At the back of a small three-rotor aircraft, this arm joins the central deck to the tilting tail rotor and a landing foot. All distances run forward from the rotor's axis. The deck lies on top and ends at 57 mm; its M3 bolts are at 63 and 75 mm on the centre line, and its 2.5 mm dowels at 69 mm, 6.5 mm to each side. A cover lies flat against the underside there. The tilt unit, 13 mm wide, stands on top and the foot hangs below, sharing M3 screws at 17 mm and at 3 mm behind the axis, and two 2.5 mm dowels at 11 and 3 mm. A landing pushes the foot up with 48 N at 8.75 mm; the rotor lifts with 9.5 N. The yearly need is 100.

With the foot so far in, the lever to the deck's edge is only 48 mm. At 20 mm wide and 3 mm thick the arm sees 2,316 / 30 = 77 MPa there. It then tapers to 13 mm, the tilt unit's width, and sees 79 MPa where the taper ends. Aluminium 7075-T6 yields above 450 MPa, so a landing leaves it straight.

The arm is routed from plate. Its root bolts are countersunk from below, because the cover lies flat against it. The dowel holes at the root are a slip fit, since those pins stay in the deck. The two at the tail are reamed to 2.48 mm to hold their pins, which stand out on both faces and locate the tilt unit and the foot from the same pair. The screws there only clamp, through 3.4 mm holes.

The model, in CadQuery:

```python
"""Tail arm. Its root is at x = 0, 80 mm ahead of the rotor's axis, and it runs aft along +x with its underside on z = 0.

The constants along y are the aircraft's and also count aft; less TAIL_ROOT, a place along y is the model's x.
"""

import cadquery as cq

TAIL_Y = 119  # tail rotor axis
M3_CLEAR = 3.4
SUNK_HEAD, SINK_PLAY = 2.24, 0.08  # an ISO 10642 head in diameters, and the countersink's room round it
DOWEL_D = 2.5
DOWEL_PRESS = 2.48
DOWEL_SLIP = 2.53
LEAD_IN = 0.4  # chamfer on seats and bores
ARM_T = 3
ARM_WIDE = 10
ARM_POINT = 6
ROOT_BOLTS, ROOT_DOWELS = [(5, 0), (17, 0)], [(11, -6.5), (11, 6.5)]  # from the arm's root
TAIL_ROOT, TAIL_END, TAIL_HALF, TAIL_TAPER = 39, TAIL_Y + 8, 6.5, (64, 78)  # the tail arm, along y
TAIL_SCREWS, TAIL_DOWELS = (-17, 3), (-11, -3)  # along y from the tail rotor


def tail_outline():
    """From its root, along +x."""
    side = [(TAIL_END, TAIL_HALF), (TAIL_TAPER[1], TAIL_HALF), (TAIL_TAPER[0], ARM_WIDE), (TAIL_ROOT + ARM_POINT, ARM_WIDE), (TAIL_ROOT, ARM_WIDE - ARM_POINT)]
    points = [(y - TAIL_ROOT, x) for y, x in side] + [(y - TAIL_ROOT, -x) for y, x in side[::-1]]
    return cq.Sketch().polygon(points + points[:1]).vertices().fillet(4).reset()


def root_holes(arm):
    """Two bolts, countersunk from below, and two dowels that come in from above"""
    return (
        arm.faces("<Z").workplane(origin=(0, 0, 0))
        .pushPoints(ROOT_BOLTS)
        .cskHole(M3_CLEAR, SUNK_HEAD * 3 + SINK_PLAY, 90)
        .faces(">Z").workplane(origin=(0, 0, 0))
        .pushPoints(ROOT_DOWELS)
        .cskHole(DOWEL_SLIP, DOWEL_D + 2 * LEAD_IN, 90)
    )


hinge = TAIL_Y - TAIL_ROOT
arm = cq.Workplane("XY").placeSketch(tail_outline()).extrude(ARM_T)
arm = root_holes(arm)
arm = (
    arm.faces(">Z").workplane(origin=(hinge, 0, 0))
    .pushPoints([(y, 0) for y in TAIL_SCREWS])
    .hole(M3_CLEAR)
    .faces(">Z").workplane(origin=(hinge, 0, 0))
    .pushPoints([(y, 0) for y in TAIL_DOWELS])
    .cskHole(DOWEL_PRESS, DOWEL_D + 2 * LEAD_IN, 90)
)

result = arm
```
